This plate is the upper half of the clamp that holds a racing quadcopter's four arms, and it carries the boards; 5,000 are needed a year. From the frame's centre, with y aft, it takes eight M3 arm screws from below at (±17, ±17) and (±4.2, ±20) into KF2-M3 broaching nuts, four flush M3 countersunk screws at 20 × 20 mm, M3 canopy screws at (±10.6, ±26), a 12 mm battery strap at x = ±15, a lead grommet 11.6 × 10.8 mm at (0, 30.9) and two 5.9 mm pegs at (±4.4, 44.4) of a tail fitting whose rear block starts at y = 53.8. A camera cradle stops against its nose at y = -31.9, motor wires cross its edge on the diagonals, cooling air must pass near the nose, canopy walls stand 40.6 mm apart at the waist, and each motor lifts 12 N at 105 mm out.

Nearly everything here is a hole in a flat sheet, so I rout the plate from 2.5 mm phenolic laminate. The countersinks are 1.8 mm deep and leave 0.7 mm of plate above them. They are cut from the underside, so the stack screws lie flush and the arms can bear flat.

The arm screws pull from below, so the nuts go in from above, in 4.2 mm holes, and are drawn onto the plate. The waist is 39.6 mm wide to pass between the canopy walls. The strap slots leave 33.6 mm of it, which two motors bend to at most 2 × 12 × 74.25/(33.6 × 2.5²/6) = 51 MPa, against roughly 100 MPa for the sheet. Behind it a shelf runs back to y = 53.5 for the tail fitting, with 6 mm holes for its pegs and a 12 × 11.2 mm slot for the grommet. Strap slots of 15 × 3 mm pass the webbing, and a 9 × 3.5 mm slot near the nose lets in air.

The motor wires would chafe on a sharp edge, so the whole upper rim is rounded to 1 mm.

The part in CadQuery (millimetres):

```python
"""Middle plate."""

import cadquery as cq

MIDDLE_T = 2.5
QUADRANTS = [(1, 1), (-1, 1), (-1, -1), (1, -1)]
M3_CLEAR = 3.2
NUTS_AT = [(17, 17), (4.2, 20)]  # each arm's two screws and press nuts
INSIDE_R = 1.5
MIDDLE_NOSE = 31.9  # the cradle's low stop
MIDDLE_WAIST = [(11, -MIDDLE_NOSE), (15.4, -27.5), (15.4, -25.2), (24.7, -15.9), (19.8, -11), (19.8, 11), (24.7, 15.9), (15.4, 25.2)]
SHELF_END = 53.5
SHELF = [(17.9, 27.7), (17.9, 37.7), (13.4, 42), (13.4, 51.5), (11.4, SHELF_END)]
MIDDLE_EDGE_R, MIDDLE_CORNER_R = 1, 1.3  # the phase wires pass over its rounded upper edge
STACK_PITCH = 20  # 20 x 20 M3 flight stack, with a speed controller of 35 x 42 x 5.5, corners R3, at most
SINK_D = 6.8  # takes an ISO 10642 M3 head
PRESS_NUT_HOLE = 4.2  # takes a KF2-M3 broaching nut
BOSS_AT = (10.6, 26)
STRAP_X, STRAP_SLOT = 15, (15, 3)
VENT_Y, VENT = -26.5, (9, 3.5)  # cooling air from below
LEAD_Y, LEAD_SLOT, LEAD_SLOT_R = 30.9, (12, 11.2), 3.4  # takes the battery leads' grommet
POCKETS = [(39.2, 16.2), (44.4, 12.4)]
PEG_AT = (4.4, POCKETS[1][0])
PEG_HOLE = 6


def four(point):
    return [(sx * point[0], sy * point[1]) for sx, sy in QUADRANTS]


def arm_screws():
    return [place for point in NUTS_AT for place in four(point)]


def both_sides(half):
    return [*half, *[(-x, y) for x, y in reversed(half) if x]]


def routed(corners, thickness, inside, outside):
    """A plate through corners, anticlockwise, rounded for the cutter inside and eased outside."""
    points = [cq.Vector(x, y, thickness / 2) for x, y in corners]
    turns = [(b - a).cross(c - b).z for a, b, c in zip(points[-1:] + points, points, points[1:] + points[:1])]
    body = cq.Workplane("XY").polyline(corners).close().extrude(thickness)
    for radius, way in ((inside, -1), (outside, 1)):
        uprights = body.edges("|Z")
        edges = [
            uprights.edges(cq.selectors.NearestToPointSelector(p.toTuple())).val()
            for p, turn in zip(points, turns)
            if turn * way > 0
        ]
        body = body.newObject(edges).fillet(radius)
    return body


def plate_slots():
    """The strap slots and the vent."""
    straps = cq.Workplane("XY").pushPoints([(STRAP_X, 0), (-STRAP_X, 0)]).slot2D(*STRAP_SLOT, angle=90).extrude(MIDDLE_T)
    vent = cq.Workplane("XY").center(0, VENT_Y).slot2D(*VENT).extrude(MIDDLE_T)
    return straps.union(vent)


lead_slot = (
    cq.Workplane("XY")
    .center(0, LEAD_Y)
    .rect(*LEAD_SLOT)
    .extrude(MIDDLE_T)
    .edges("|Z")
    .fillet(LEAD_SLOT_R)
)

plate = (
    routed(both_sides([*MIDDLE_WAIST, *SHELF]), MIDDLE_T, INSIDE_R, MIDDLE_CORNER_R)
    .faces(">Z")
    .edges()
    .fillet(MIDDLE_EDGE_R)
    .cut(plate_slots())
    .cut(lead_slot)
)
for places, d in ((arm_screws(), PRESS_NUT_HOLE), (four(BOSS_AT), M3_CLEAR), (both_sides([PEG_AT]), PEG_HOLE)):
    plate = plate.faces(">Z").workplane(origin=(0, 0, 0)).pushPoints(places).hole(d)

result = (
    plate.faces("<Z")
    .workplane(origin=(0, 0, 0))
    .rarray(STACK_PITCH, STACK_PITCH, 2, 2)
    .cskHole(M3_CLEAR, SINK_D, 90)
)
```
